Joint between a strut and the cross tube on which it swings, low down in the trolley of a folding table tennis table.

- Datum: where the strut's centre line meets the cross tube's axis, at a right angle.
- Cross tube: painted steel, 16 mm outside. The strut turns on it through about 39°, a few times a day, without lubrication.
- Along the cross tube, a steel beam stands 63 mm to the outer side, and another turning sleeve begins 12.5 mm to the inner side. This part has to keep the strut in its place between them.
- Strut: steel tube, 19 mm outside and 16.6 mm inside. It starts 24 mm from the datum and is held by a 4 mm cross pin at 38 mm.
- Load: 1.0 kN along the strut, pressing toward the cross tube.
- Dry rooms, 80,000 a year.

The part is a bearing, a spacer and a tube end in one moulding of PA6-GF30, which runs on the painted steel without grease. The paint may wear through under the sleeve, which does no harm in dry rooms.

The sleeve reaches 62.5 mm to the outer side and 12 mm to the inner side. That fills the space between the neighbours with 0.5 mm left at each end, so no separate spacers or collars are needed. Its bore is 16.5 mm and its wall 3 mm. Over 74.5 mm of length the mean pressure is 1000 / (16 x 74.5) = 0.8 MPa. It is higher near the strut, but there is ample margin.

The neck is 19 mm across, as wide as the strut, and ends at 24 mm. The tube's end sits on this shoulder, so compression does not pass through the pin. A 16.3 mm spigot goes 28 mm into the tube, with 0.3 mm of play and a hole for the pin. It is cored to a 2.5 mm wall, to avoid sink marks and voids.

CAD program (CadQuery, mm):

```python
"""Strut tee. A sleeve that turns on the cross tube, with a hollow spigot that is pinned in the end of the strut."""

import cadquery as cq

THIN_WALL, WALL = 2.5, 3
STRUT_D = 19
STRUT_WALL = 1.2
TEE_NECK, TEE_SPIGOT, TEE_HALF, TEE_LONG, TEE_BORE = 24, 28, 12, 62.5, 16.5
TEE_PIN_AT, TEE_PIN_D = 38, 4


def spigot_d(tube_d, wall):
    return tube_d - 2 * wall - 0.3


tube_d = STRUT_D
wall = STRUT_WALL
outboard = TEE_LONG

spigot = spigot_d(tube_d, wall)
sleeve = cq.Workplane("XZ", origin=(0, -TEE_HALF, 0))
tee = sleeve.circle(TEE_BORE / 2 + WALL).extrude(-TEE_HALF - outboard)
for d, length in ((tube_d, TEE_NECK), (spigot, TEE_NECK + TEE_SPIGOT)):
    tee = tee.union(cq.Workplane("YZ").circle(d / 2).extrude(length))

tee = tee.cut(sleeve.circle(TEE_BORE / 2).extrude(-TEE_HALF - outboard, combine=False))
tee = tee.cut(
    cq.Workplane("YZ", origin=(TEE_BORE / 2 + THIN_WALL, 0, 0))
    .circle(spigot / 2 - THIN_WALL)
    .extrude(TEE_NECK + TEE_SPIGOT)
)
tee = tee.cut(
    cq.Workplane("XY", origin=(TEE_PIN_AT, 0, 0))
    .circle(TEE_PIN_D / 2)
    .extrude(tube_d, both=True)
)

result = tee
```
